A pressed herb cake, 38 across and 12 high with edges rounded by 1.5, is warmed to about 140 °C from below and gives off vapour, without burning. It needs a holder that passes the heat on and lets the vapour out sideways into a stream of air.

The holder stands on a flat hot tray, between three posts whose inner sides lie at radius 21.1. A lid slips over its top, down to 8.3 above the tray: 41 across inside, with its inner roof 12.4 above the tray and a corner radius of 1.6 there; within radius 16.5 the roof is domed upward. Three spring fingers grip it from outside about 4 above the tray, with 3 N each, and lift it out with the lid. Tar and oils settle on it, and staff scrub it weekly. 6,000 a year, before spares.

Heat, tar and scrubbing point to stainless 304. A thin cup drawn from sheet passes heat well and has no seam where tar could lodge.

It is 40.8 across and 0.4 thick. That leaves 1 mm round the cake for vapour, 0.1 inside the lid and 0.7 to the posts. The floor is flat, for contact with the tray, and its corner is rounded by 1.6 inside. The rim ends at 11.35, 0.09 below the lid's rounded corner, while the cake's top at 12.4 touches the lid's roof and is pressed on the hot floor. A cake more than 0.09 thinner is not pressed, for the rim then carries the lid.

The blank is about 59 across, 1.45 times the cup, so one draw is enough. Eight 3 mm holes are then pierced round the wall, 5 above the base, and let the vapour out sideways. Shearing leaves sharp edges on the rim and the holes, which can cut the staff who scrub the cup. So the cup is tumbled after piercing, with stones too large to lodge in the holes, until all these edges are free of burrs and rounded by about 0.1. The model below has this round at the rim, where the lid's fit depends on it, and leaves it out at the holes.

CAD program (CadQuery, mm):

```python
"""Cake box."""

import cadquery as cq

BOX_T = 0.4
BOX_R = 20.4
BOX_H = 12.4
BOX_ROUND = 1.6
BOX_HOLES, BOX_HOLE_D, BOX_HOLE_Z = range(0, 360, 45), 3, 5
BOX_EDGE = 0.1  # tumbling rounds all sheared edges so far; at the holes this isn't drawn

BOX_RIM = BOX_H - 1.05

box = (
    cq.Workplane("XY")
    .circle(BOX_R)
    .extrude(BOX_RIM)
    .faces("<Z")
    .edges()
    .fillet(BOX_ROUND + BOX_T)
    .faces(">Z")
    .shell(-BOX_T)
    .faces(">Z")
    .edges()
    .fillet(BOX_EDGE)  # the rim, inside and outside
)

hole = cq.Workplane("YZ", origin=(0, 0, BOX_HOLE_Z)).circle(BOX_HOLE_D / 2).extrude(BOX_R + 1)
for a in BOX_HOLES:
    box = box.cut(hole.rotate((0, 0, 0), (0, 0, 1), a))

result = box
```
